This end piece carries a 1 kW servo motor on its machine; stations run rearward from the mounting face, x runs right and y up as seen from the rear, and the machine sets a 130 mm square, a 110 h7 spigot 6 mm high and four M8 bolts on a 145 mm circle at 45°. At 12 mm it meets an aluminium housing with a 120.02 mm mouth, a 120 x 1.5 mm O-ring in a seat 1.15 mm deep round that mouth, out to a radius of 62 mm, which this part's face must close, a 3 mm dowel at (34, -59.5) and M5 threads at (36.5, 57.5) and its quarter turns, whose cap screws enter from the front and must lie below the face. It holds a 25 x 52 x 15 bearing from 3 to 18 mm, clamped by a ring with M3 screws on a 31.5 mm radius at 90, 210 and 330°, and a 24 x 40 x 7 shaft seal from -6 mm; the winding fills radii 38 to 57 mm from 10 mm rearward, the bearing brings 1060 N across and 250 N along, and 30,000 a year are needed for coolant mist.

At 30,000 a year this ribbed shape suits die-cast A380, with turning kept for the faces that locate something. The back is hollowed round a 60 mm bearing hub, which leaves a 3.5 mm wall behind the spigot's face. Six ribs tie the hub to the rim; they stop at 7.5 mm, clear of the winding.

The bearing bore is 51.985 mm, a light press. Warm aluminium loosens it, so the hub ends at 17.7 mm: the ring stands 0.3 mm proud and the clamp bears on it. The seal seats against a 37 mm stop.

A 120.02 h7 pilot, 3.5 mm long with a 0.5 mm lead-in, centres the flange in the housing. The dowel hole is 3.3 mm, so the dowel only clocks it. Edge notches 6 mm deep sink the 5 mm screw heads by 1 mm. The spigot also has three blind pockets.

The model, in build123d:

```python
"""Front flange."""

import functools
import math
from build123d import *

FRAME = 130
CROWN_R = 380                       # all four sides are slightly crowned
HOUSING_AT = 12
FRONT_BORE = 120
FRONT_SWELL = 0.02
FLANGE_PILOT_D = FRONT_BORE + FRONT_SWELL
PILOT_L, PILOT_WALL = 3.5, 2
FLANGE_ROOM_R = FRONT_BORE / 2 - PILOT_WALL
LEAD_IN = 0.5
STOCK = 0.5                         # on each cast face that is machined
WALL = 3.5                          # of the castings
DRAFT_OUT = 1.5
DRAFT_IN = 2
DRAFT_POCKET = 3
CAST_R = 0.8
LAND_R, POCKET_WALL = 63.5, 2       # the corners are cored out beyond the O-rings' land
DOWEL_HOLE = 3.3
DOWEL_DEPTH = 4.5
FRONT_DOWEL_XY = (34, -59.5)
TAP_DRILL = {2: 1.6, 2.5: 2.05, 3: 2.5, 4: 3.3, 5: 4.2, 6: 5.1, 8: 6.8}
CLEARANCE = {2: 2.2, 2.5: 2.9, 3: 3.4, 4: 4.5, 5: 5.5}
CORNER_R = 9
SPIGOT_D, SPIGOT_H = 110, 6
BOLT_PCD, BOLT_HOLE_D = 145, 9
POCKET_R0, POCKET_R1, POCKET_W, POCKET_DEPTH, POCKET_CORNER_R = 30, 47.5, 20, 9, 1.5
POCKET_ANGLES = (30, 150, 270)
FLANGE_SCREW = 5
FLANGE_SCREW_XY = (36.5, 57.5)
NOTCH_W, NOTCH_DEPTH = 10, 6
SEAL_D = 40
SEAL_W = 7
SEAL_STOP_D, SEAL_STOP_W = 37, 1
FRONT_HUB_D, RIB_W, RIB_TOP, RIB_SPREAD = 60, 3, 7.5, 25  # bearing hub and ribs
FLANGE_POCKETS = [(-41.5, -37.5), (-30.5, 0), (0, 29.5)]  # along each side
EAR_SLOT, FLOOR_SLOT = (63.2, 2.2, 27, 51), (23.5, 3, -15, 15)  # cored arcs: radius, width, from and to which angle
FRONT_BEARING = (25, 52, 15, 33.6)
FRONT_BEARING_AT = 3
FLANGE_FIT = 0.015
RETAINER_AT = FRONT_BEARING_AT + FRONT_BEARING[2]
RETAINER_NIP = 0.3                  # the outer ring stands so far proud of the hub, and the retainer clamps it with 3 kN, hot or cold
FRONT_HUB_AT = RETAINER_AT - RETAINER_NIP
RETAINER_BORE = 45
RETAINER_PCR = 31.5
RETAINER_BOSS_D = 8
RETAINER_SCREW = 3
RETAINER_ANGLES = (90, 210, 330)


def tan(angle):
    return math.tan(math.radians(angle))


def turned(point, angle):
    """A point turned about the axis."""
    c, s = math.cos(math.radians(angle)), math.sin(math.radians(angle))
    return (point[0] * c - point[1] * s, point[0] * s + point[1] * c)


def polar(radius, angle):
    return turned((radius, 0), angle)


def fourfold(point):
    return [turned(point, angle) for angle in (0, 90, 180, 270)]


def outline(corners, plane=Plane.XY):
    """A polygon; a third number rounds that corner."""
    with BuildSketch(plane) as sketch:
        Polygon(*[corner[:2] for corner in corners], align=None)
        for radius in {corner[2] for corner in corners if len(corner) == 3}:
            spots = [(*corner[:2], 0) for corner in corners if corner[2:] == (radius,)]
            fillet([sketch.vertices().sort_by_distance(spot)[0] for spot in spots], radius)
    return sketch.sketch


def half_section(*corners):
    """(radius, z) corners of a body of revolution."""
    return outline(corners, Plane.XZ)


def drafted(sketch, start, end, angle, rounded=False):
    """A prism from z = start that narrows toward z = end, where its edge may be rounded."""
    with BuildPart() as prism:
        extrude(sketch, amount=abs(end - start), dir=(0, 0, 1))
        draft(prism.faces().filter_by(Plane.XY, reverse=True), Plane.XY, angle)
        if rounded:
            fillet(prism.faces().sort_by(Axis.Z)[-1].edges(), CAST_R)
    return Pos(0, 0, start) * (prism.part if end > start else prism.part.mirror(Plane.XY))


def cone(diameter, start, end, angle):
    """A round boss or core pin with that diameter at its tip, z = end."""
    root = diameter / 2 + abs(end - start) * tan(angle)
    with BuildPart() as pin:
        revolve(half_section((0, start), (root, start), (diameter / 2, end), (0, end)), Axis.Z)
    return pin.part


def tapped(size, thread, drilled):
    """A blind tapped hole from z = 0 downward, with the drill's point."""
    core = TAP_DRILL[size] / 2
    with BuildPart() as hole:
        revolve(half_section((0, 0), (size / 2, 0), (size / 2, -thread), (core, -thread), (core, -drilled), (0, -drilled - core * tan(20))), Axis.Z)
    return hole.part


def blind(diameter, depth):
    """A drilled hole from z = 0 downward."""
    with BuildPart() as hole:
        revolve(half_section((0, 0), (diameter / 2, 0), (diameter / 2, -depth), (0, -depth - diameter / 2 * tan(20))), Axis.Z)
    return hole.part


def facing(z, points, up=True):
    """Places on a face at z that looks to the rear (up) or to the front."""
    return [Location((x, y, z), (0 if up else 180, 0, 0)) for x, y in points]


def pilot_profile(diameter):
    """An end shield's pilot: (radius, height above the joint face)."""
    radius = diameter / 2
    return [(radius - LEAD_IN, PILOT_L), (radius, PILOT_L - LEAD_IN), (radius, 0)]


def lobe_pocket(start, end, tip):
    """Between the O-ring's land and the top side, from x = start to end."""
    with BuildSketch() as sketch:
        with Locations((0, FRAME / 2 - CROWN_R)):
            Circle(CROWN_R - POCKET_WALL)
        Circle(LAND_R, mode=Mode.SUBTRACT)
        with Locations(((start + end) / 2, FRAME / 2)):
            Rectangle(end - start, FRAME, mode=Mode.INTERSECT)
        fillet(sketch.vertices(), tip)
    return sketch.sketch


def arc_slot(radius, width, start, end):
    with BuildSketch() as sketch:
        SlotArc(Edge.make_circle(radius, start_angle=start, end_angle=end), width)
    return sketch.sketch


BOLT_HOLES = fourfold(polar(BOLT_PCD / 2, 45))
RETAINER_HOLES = [polar(RETAINER_PCR, angle) for angle in RETAINER_ANGLES]
RETAINER_TAP = (8, 10)
SEAL_FLOOR = SEAL_W - SPIGOT_H


def pocket_outline(angle, grown=0, outer=POCKET_R1):
    with BuildSketch() as sketch:
        with Locations(polar(POCKET_R1, angle)):
            Rectangle(2 * POCKET_R1, POCKET_W + 2 * grown, rotation=angle)
        Circle(outer, mode=Mode.INTERSECT)
        Circle(POCKET_R0 - grown, mode=Mode.SUBTRACT)
        fillet(sketch.vertices(), POCKET_CORNER_R + grown)
    return sketch.sketch


@functools.cache
def flange_casting():
    """The flange as it leaves the die, parted at its rear face."""
    front, rear, pilot, hub = -SPIGOT_H - STOCK, HOUSING_AT + STOCK, HOUSING_AT + PILOT_L + STOCK, FRONT_HUB_AT + STOCK
    floor, step, bore = WALL - SPIGOT_H, SPIGOT_D / 2 - WALL, FRONT_BEARING[1] / 2 - STOCK
    with BuildSketch() as plate:
        with BuildLine():
            half = FRAME / 2
            corner = (half - CROWN_R + math.sqrt(2 * CROWN_R ** 2 - (CROWN_R - half) ** 2)) / 2
            for angle in (0, 90, 180, 270):
                ThreePointArc(*(turned(p, angle) for p in ((corner, -corner), (half, 0), (corner, corner))))
        make_face()
        fillet(plate.vertices(), CORNER_R)
    with BuildSketch() as notch:
        with Locations((FLANGE_SCREW_XY[0], FLANGE_SCREW_XY[1] + NOTCH_W)):
            SlotCenterToCenter(2 * NOTCH_W, NOTCH_W + 0.4, rotation=90)
    with BuildSketch() as rib:
        Rectangle(FRAME / 2, RIB_W + 0.6, align=(Align.MIN, Align.CENTER))
    with BuildPart() as hollow:  # the ribbed back round the bearing hub
        revolve(half_section((FRONT_HUB_D / 2, hub + 1), (FRONT_HUB_D / 2 + (hub - floor) * tan(DRAFT_IN), floor), (step - 0.4, floor), (step, WALL, 1.5),
                             (FLANGE_ROOM_R - 0.7, WALL, 1.5), (FLANGE_ROOM_R, hub + 1)), Axis.Z)
        for angle in POCKET_ANGLES:
            add(drafted(pocket_outline(angle, WALL - 0.5, step + 1.5), floor - 1, POCKET_DEPTH - SPIGOT_H + WALL - 0.5, DRAFT_POCKET), mode=Mode.SUBTRACT)
        for angle in RETAINER_ANGLES:
            for spread in (-RIB_SPREAD, RIB_SPREAD):
                add(drafted(rib.sketch.rotate(Axis.Z, angle + spread), floor - 1, RIB_TOP, DRAFT_IN), mode=Mode.SUBTRACT)
        with Locations(*RETAINER_HOLES):
            add(cone(RETAINER_BOSS_D, floor - 1, hub + 2, DRAFT_OUT), mode=Mode.SUBTRACT)
        fillet(hollow.edges().group_by(Axis.Z)[0], CAST_R)
    with BuildPart() as casting:
        add(drafted(plate.sketch, rear, -STOCK, DRAFT_OUT))
        add(cone(SPIGOT_D + 2 * STOCK, -STOCK, front, DRAFT_IN))
        add(cone(FRONT_BORE + 2 * STOCK, rear, pilot, DRAFT_POCKET))
        add(cone(2 * RETAINER_PCR + RETAINER_BOSS_D + 2, rear, hub, DRAFT_IN))
        add(hollow.part, mode=Mode.SUBTRACT)
        for angle in POCKET_ANGLES:
            add(drafted(pocket_outline(angle), front, POCKET_DEPTH - SPIGOT_H, DRAFT_POCKET, rounded=True), mode=Mode.SUBTRACT)
        for angle in (0, 90, 180, 270):
            add(drafted(notch.sketch.rotate(Axis.Z, angle), -STOCK, NOTCH_DEPTH, DRAFT_POCKET), mode=Mode.SUBTRACT)
        with PolarLocations(0, 4):
            for start, end in FLANGE_POCKETS:
                add(drafted(lobe_pocket(start, end, 1.5), rear, WALL, DRAFT_POCKET, rounded=True), mode=Mode.SUBTRACT)
            add(drafted(arc_slot(*EAR_SLOT), rear, NOTCH_DEPTH + 1.5, DRAFT_POCKET, rounded=True), mode=Mode.SUBTRACT)
        with PolarLocations(0, 6, RETAINER_ANGLES[0]):
            add(drafted(arc_slot(*FLOOR_SLOT), FRONT_BEARING_AT + 2 * STOCK, floor + 1, DRAFT_POCKET, rounded=True), mode=Mode.SUBTRACT)
        # cored bores and bolt holes
        add(cone(2 * bore - 1, hub, FRONT_BEARING_AT + STOCK, DRAFT_IN - 0.1), mode=Mode.SUBTRACT)
        add(cone(SEAL_STOP_D - 2 * STOCK, SEAL_FLOOR - STOCK, FRONT_BEARING_AT + STOCK, -DRAFT_POCKET), mode=Mode.SUBTRACT)
        add(cone(SEAL_D - 2 * STOCK - 0.7, front, SEAL_FLOOR - STOCK, DRAFT_POCKET), mode=Mode.SUBTRACT)
        with Locations(*BOLT_HOLES):
            add(cone(BOLT_HOLE_D - 1.6, -STOCK, rear, DRAFT_POCKET - 0.3), mode=Mode.SUBTRACT)
    return casting.part


FLANGE_SPIGOT = [(SPIGOT_D / 2 - LEAD_IN, -SPIGOT_H), (SPIGOT_D / 2, LEAD_IN - SPIGOT_H), (SPIGOT_D / 2, 0)]
FLANGE_PILOT = [(r, HOUSING_AT + height) for r, height in pilot_profile(FLANGE_PILOT_D)]
FLANGE_SEAL_BORE = [(SEAL_D / 2 + 0.3, -SPIGOT_H), (SEAL_D / 2, 0.8 - SPIGOT_H), (SEAL_D / 2, SEAL_FLOOR), (SEAL_STOP_D / 2, SEAL_FLOOR)]
FLANGE_SEAT_R = (FRONT_BEARING[1] - FLANGE_FIT) / 2
FLANGE_BEARING_BORE = [(FLANGE_SEAT_R + LEAD_IN, FRONT_HUB_AT), (FLANGE_SEAT_R, FRONT_HUB_AT - LEAD_IN), (FLANGE_SEAT_R, FRONT_BEARING_AT),
                       (RETAINER_BORE / 2, FRONT_BEARING_AT), (RETAINER_BORE / 2, SEAL_FLOOR + SEAL_STOP_W), (SEAL_STOP_D / 2, SEAL_FLOOR + SEAL_STOP_W)]

with BuildPart() as flange:
    add(flange_casting())
    revolve(half_section(*FLANGE_SPIGOT, (FRAME, 0), (FRAME, HOUSING_AT), *FLANGE_PILOT[::-1], (FLANGE_ROOM_R - 2, HOUSING_AT + PILOT_L), (FLANGE_ROOM_R - 2, FRONT_HUB_AT),
                         *FLANGE_BEARING_BORE, *FLANGE_SEAL_BORE[::-1]), Axis.Z, mode=Mode.INTERSECT)
    with Locations(*BOLT_HOLES):
        Hole(BOLT_HOLE_D / 2)
    with Locations(*fourfold(FLANGE_SCREW_XY)):
        Hole(CLEARANCE[FLANGE_SCREW] / 2)
    with Locations(*facing(FRONT_HUB_AT, RETAINER_HOLES)):
        add(tapped(RETAINER_SCREW, *RETAINER_TAP), mode=Mode.SUBTRACT)
    with Locations(*facing(HOUSING_AT, [FRONT_DOWEL_XY])):
        add(blind(DOWEL_HOLE, DOWEL_DEPTH), mode=Mode.SUBTRACT)

result = flange.part
```
